- 20,000 a year, to join a multistage water pump to its motor and carry the front shaft bearing.
- Datum: the face on the motor housing, z = 0, positive toward the pump.
- Housing: 105 mm bore, 6.6 mm holes at ±48.5 mm.
- Bearing 6203 (40 × 12 mm), z = −10 to 2, with about 200 N of thrust toward the pump (estimate, to be tested). A plate behind it has three M4 threads on 26 mm radius.
- Lip seal 15 × 30 × 5 mm, z = 5.5 to 10.5.
- Slinger, 28 mm across, z = 13 to 15; the seepage it throws off must drain.
- Seal plate: rim at z = 21, flat face at z = 30.5, wall 118.4 mm inside.
- Pump sleeve, 133 mm across, stands on that rim. Four M8 staybolts at ±51.5 mm end at z = 18.
- 16 bar on a 129 mm bore: 1.6 × 13,070 = 20.9 kN.
- The base lies 75 mm below the shaft.

Four staybolts pull on this part with 20.9 / 4 = 5.2 kN each from water pressure, so it is ductile iron. Sand casting forms the hub, rings and bolt bosses together.

Each corner boss takes an M6 thread from the motor side and an M8 thread from the pump side. Both are blind, with 3 mm of iron between the drilled ends. The staybolts engage over 12.5 mm.

The bearing enters from the motor side and pushes its thrust against a shoulder at z = 2. The hub ends at z = −9.8, so the bearing stands 0.2 mm proud and its plate can nip it. Bearing seat, seal seat and housing spigot are turned in one chucking, which keeps them on one axis.

Two rings reach z = 30.5 and back the seal plate against the water. The outer one, 118.1 mm across, also centres it. A 6 mm hole at the bottom drains the slinger's cavity; two more open to the sides.

CAD program (CadQuery, mm):

```python
"""Motor flange."""

from math import sqrt
import cadquery as cq

PITCHES = {4: 0.7, 5: 0.8, 6: 1, 8: 1.25}
CLEAR = {4: 4.5, 5: 5.5, 6: 6.6, 8: 9}
HOUSING_Y = 50
HOUSING_LEN = 132
FRONT_BORE = 105
EAR_AT = 48.5
EAR_R = 8
FRONT_BEARING, FRONT_BEARING_Y = (17, 40, 12), 172  # 6203
FRONT_LIP = (15, 30, 5)
FRONT_LIP_Y = 187.5
LIP_STOP, LIP_LEAD, BEARING_NIP = 1.5, (0.4, 1), 0.2
PLATE_SCREW_R = 26
PLATE_SCREW_SEAT = (9, 2)
SPIGOT_LEN = 4
SPIGOT_PLAY = 0.08
FLANGE_Y = HOUSING_Y + HOUSING_LEN
STAY_AT = 51.5
STAY_BOSS_R = 10.5
FLANGE_R, LUG_T, FLANGE_SEAT, FLANGE_LEN, SAND_STOCK, SAND_DRAFT = 67, 2, 21, 30.5, 2, 1.5
DRAIN_Y, DRAIN_D, DRAIN_LEN, GATE_FLAT = 197, 6, 36.5, 66
SLEEVE_D = 133
SEAL_PLATE_T = 2
SEAL_PLATE_D = 122.4


def turned(*points):
    """Revolves an outline of (radius, z) about z."""
    return cq.Workplane("XZ").polyline(points).close().revolve(360, (0, 0, 0), (0, 1, 0))


def tapped(body, plane, spacing, size, depth):
    """Four blind metric threads in a square, drilled two pitches deeper."""
    pitch = PITCHES[size]
    for diameter, deep in ((size, depth), (size - pitch, depth + 2 * pitch)):
        body = body.copyWorkplane(cq.Workplane(plane)).rarray(spacing, spacing, 2, 2).hole(diameter, deep)
    return body


def cushion(half, side_r, corner_r):
    """A square with bowed sides and round corners."""
    bow = side_r - half
    corner = sqrt(side_r**2 / 2 - bow**2 / 4) - bow / 2
    return (
        cq.Sketch()
        .arc((corner, -corner), (half, 0), (corner, corner))
        .arc((corner, corner), (0, half), (-corner, corner))
        .arc((-corner, corner), (-half, 0), (-corner, -corner))
        .arc((-corner, -corner), (0, -half), (corner, -corner))
        .assemble()
        .vertices()
        .fillet(corner_r)
    )


def hub_bore(bearing, lip, mouth, shoulder, stop):
    """(radius, z) from the mouth inward: bearing seat, seal seat and the lip that stops the seal; each seat has its lead-in."""
    way, (wide, long) = 1 if stop > mouth else -1, LIP_LEAD
    return [(bearing / 2 + 0.5, mouth), (bearing / 2, mouth + way * 0.5), (bearing / 2, shoulder), (lip / 2 + wide, shoulder), (lip / 2, shoulder + way * long),
            (lip / 2, stop), (lip / 2 - LIP_STOP, stop), (lip / 2 - LIP_STOP, stop + way * (LIP_STOP + 3))]


def ear_plate():
    """The outline on which housing and motor flange meet."""
    return cushion(EAR_AT + EAR_R + 1, 1000, EAR_R)


CLIP_Y = FRONT_BEARING_Y + FRONT_BEARING[2]
HUB_END, CAVITY_FLOOR = FRONT_BEARING_Y + BEARING_NIP - FLANGE_Y, FRONT_LIP_Y + FRONT_LIP[2] + LIP_STOP - FLANGE_Y
FLANGE_BORE = hub_bore(FRONT_BEARING[1], FRONT_LIP[1], HUB_END, CLIP_Y - FLANGE_Y, CAVITY_FLOOR - LIP_STOP)  # housing seat 6203
PILOT_D = SEAL_PLATE_D - 2 * SEAL_PLATE_T - 0.3
NEST_D = SLEEVE_D + 0.5


def flange_casting():
    """z = 0 is the face that bears on the housing. Two rings back the seal plate; the inner one holds the slinger."""
    s, hub, top, bore = SAND_STOCK, HUB_END, FLANGE_LEN + SAND_STOCK, FRONT_LIP[1] / 2 - LIP_STOP - SAND_STOCK
    rings = (
        turned((bore + 0.5, hub - s), (31, hub - s), (31.5, 1), (46.5, 1), (47, -SPIGOT_LEN - s), (FRONT_BORE / 2 + s, -SPIGOT_LEN - s), (FRONT_BORE / 2 + s + 0.3, LUG_T),
               (FLANGE_R, LUG_T), (FLANGE_R - 0.8, top), (55.5, top), (54.8, 8),
               (39.5, 8), (38.5, top), (33, top), (32.3, CAVITY_FLOOR + s), (bore + 0.5, CAVITY_FLOOR + s), (bore, LUG_T))
        .edges("%CIRCLE")
        .filter(lambda e: round(e.Center().z, 3) in (1, 8))
        .fillet(3)
    )
    ears = (
        cq.Workplane(cq.Plane((0, 0, LUG_T), (1, 0, 0), (0, 0, -1)))
        .placeSketch(ear_plate())
        .extrude(LUG_T + s, taper=SAND_DRAFT)
        .cut(cq.Workplane("XY").circle(FRONT_BORE / 2).extrude(10, both=True))
    )
    bosses = (
        cq.Workplane("XY", origin=(0, 0, LUG_T))
        .rarray(2 * STAY_AT, 2 * STAY_AT, 2, 2)
        .circle(STAY_BOSS_R)
        .extrude(top - LUG_T, taper=SAND_DRAFT)
    )
    return rings.union(ears).union(bosses)


spigot, pilot = (FRONT_BORE - SPIGOT_PLAY) / 2, PILOT_D / 2
flange = flange_casting().cut(
    turned((0, -20), (90, -20), (90, 0), (spigot, 0), (spigot, 0.5 - SPIGOT_LEN), (spigot - 0.5, -SPIGOT_LEN), (40, -SPIGOT_LEN), (40, HUB_END),
           *FLANGE_BORE[:-1], (FLANGE_BORE[-1][0], CAVITY_FLOOR), (32, CAVITY_FLOOR), (32, 40), (0, 40))
)
flange = flange.intersect(
    cq.Workplane("XY", origin=(-100, 0, -20))
    .box(100 + GATE_FLAT, 200, 20 + FLANGE_LEN, centered=(False, True, False))  # where the gate is milled off
)
flange = flange.cut(
    turned((pilot, FLANGE_SEAT), (NEST_D / 2, FLANGE_SEAT), (NEST_D / 2, FLANGE_LEN), (pilot - 1.5, FLANGE_LEN), (pilot, FLANGE_LEN - 1.5))
)
flange = tapped(flange, cq.Plane((0, 0, FLANGE_LEN), (1, 0, 0), (0, 0, 1)), 2 * STAY_AT, 8, 14.5)
flange = tapped(flange, cq.Plane((0, 0, 0), (1, 0, 0), (0, 0, -1)), 2 * EAR_AT, 6, 8.5)
flange = (
    flange.copyWorkplane(cq.Workplane("XY", origin=(0, 0, CAVITY_FLOOR)))
    .polarArray(PLATE_SCREW_R, 90, 360, 3)
    .cboreHole(CLEAR[4], *PLATE_SCREW_SEAT)
)
drain = cq.Workplane("YZ", origin=(FLANGE_R, 0, DRAIN_Y - FLANGE_Y)).circle(DRAIN_D / 2).extrude(-DRAIN_LEN)
for angle in (0, 180, 270):
    flange = flange.cut(drain.rotate((0, 0, 0), (0, 0, 1), angle))

result = flange
```
